A plastic tank stands in a thin plastic tray inside a moving robot. Two of these parts, one near the front and one near the rear, go between them.

- Tank: 184 × 210 base with 14 mm rounded edges; 9 kg full. It is held down from above.
- Tray: flat floor. Under the middle of each part, 78 in front of or behind the tank's middle, two M4 button-head screws stand up, 148 apart and centred across the tank, heads 7.6 across and 2.2 high. No liquid may get down past them.
- The tank's outlet, midway between the two parts and 62 to one side of the tank's middle, has a 2 mm flange under the tank, above a grommet lip that stands 2 mm over the tray. The two must not touch.
- The tank must not slide or drum.
- Surroundings: water with dilute disinfectant, at room temperature.
- 300 a year.

Grip, damping and a seal round the screws all point to rubber. EPDM withstands the disinfectant, and a plain strip can be cut from sheet without a mould.

The thickness follows from the outlet: 2 mm of flange and 2 mm of grommet lip need more than 4 mm, so the pad is 5 mm. That also hides the 2.2 mm screw heads.

Each pad is 170 × 30, nearly the tank's full width. Inside its rounded edges the tank's base is flat over 156 × 182, so it bears on 156 × 28 of each pad. Two of them carry 9 × 9.81 / (2 × 156 × 28) = 0.010 N/mm², so they hardly creep. Two 7.8 mm holes, 120 apart, fit closely round the heads; the tank's weight presses the rubber onto the tray round them and keeps liquid out. With the screws 148 apart it does not: the holes then reach 77.9 mm from the middle and the tank's flat base ends at 78, so outside each head no rubber is pressed and liquid can get to the screw. The designers of the tray and of the plate below it are therefore asked to move the screws' holes in to 120 apart; the pads fit only then. At that spacing at least 9 mm of pressed rubber surrounds each head.

The model, in FreeCAD:

```python
"""Tank pad. Its holes sit over the heads of the tray's screws, and seal round them."""

import FreeCAD as App
import Part
from FreeCAD import Vector

SIDES = (1, -1)


def pairs(*points):
    """Each point, and its mirror image across x = 0."""
    return [(side * x, y) for x, y in points for side in SIDES]


def corners(x, y):
    return pairs((x, -y), (x, y))


BUTTON_HEAD = {3: (5.7, 1.65), 4: (7.6, 2.2), 5: (9.5, 2.75), 6: (10.5, 3.3), 8: (14, 4.4)}  # ISO 7380: across, high
TRAY_SCREWS = corners(60, 78)  # far enough in for the tank's flat base to press the rubber all round their heads
TANK_PAD = (170, 30, 5)

w, h, thick = TANK_PAD
part = Part.makeBox(w, h, thick, Vector(-w / 2, -h / 2, 0))
upright = [e for e in part.Edges if abs(e.CenterOfMass.z - thick / 2) < 0.01]
part = part.makeFillet(4, upright)

d = BUTTON_HEAD[4][0] + 0.2
holes = [Part.makeCylinder(d / 2, thick, Vector(x, 0, 0)) for x, _ in TRAY_SCREWS[:2]]

result = part.cut(holes)
Part.show(result)
```
